In a telescopic boom, one section slides inside another on plastic pads. At the mouth, a side pad ends flush with the outer section's front face, and this piece keeps it from working out. Take the datum midway between two M8 threads in that face, which are 50 mm apart vertically. Measured inward from them, the frame ends at 22 mm, a 2 mm shim and the 17.7 mm pad on it reach from there to 41.7 mm, and the moving wall begins at 42 mm, which leaves 0.3 mm of play. Outward, the face ends at 20 mm. The pad spans heights from −15 to 95 mm. Pegs take its drag, so only a stray push reaches this piece. The moving wall must never touch it. Grit and water run over the mouth, and the piece comes off whenever the pad is changed. Eight are needed a year.

It only has to cover part of the pad's end, so a small flat plate with two screws is enough: 52 × 90 × 6 mm.

Inward it reaches 36 mm. That covers the shim and 12 of the pad's 17.7 mm, and leaves 6 mm to the moving wall, well over the slide's play. Outward it stops at 16 mm, inside the edge of the face. Its height of 90 mm overlaps the pad by 60.

The two holes are 9 mm for M8 screws, so a profile-cut plate fits without adjusting.

I choose stainless steel 304. The piece is taken off for every pad change, in wet grit, and paint round the screw heads would soon be gone. The corners have a 4 mm radius.

The model, in CadQuery:

```python
"""Side retainer, drawn lying flat: from midway between the screws X points inward and Y up; the frame's face is at Z = -3."""

import cadquery as cq

SIDE_RETAINER_SCREWS = (-25, 25)


def make_side_retainer():
    return (
        cq.Workplane("XY")
        .box(52, 90, 6)
        .edges("|Z")
        .fillet(4)
        .translate((10, 0, 0))
        .cut(
            cq.Workplane("XY")
            .pushPoints([(0, z) for z in SIDE_RETAINER_SCREWS])
            .circle(9 / 2)
            .extrude(6, both=True)
        )
    )


result = make_side_retainer()
```
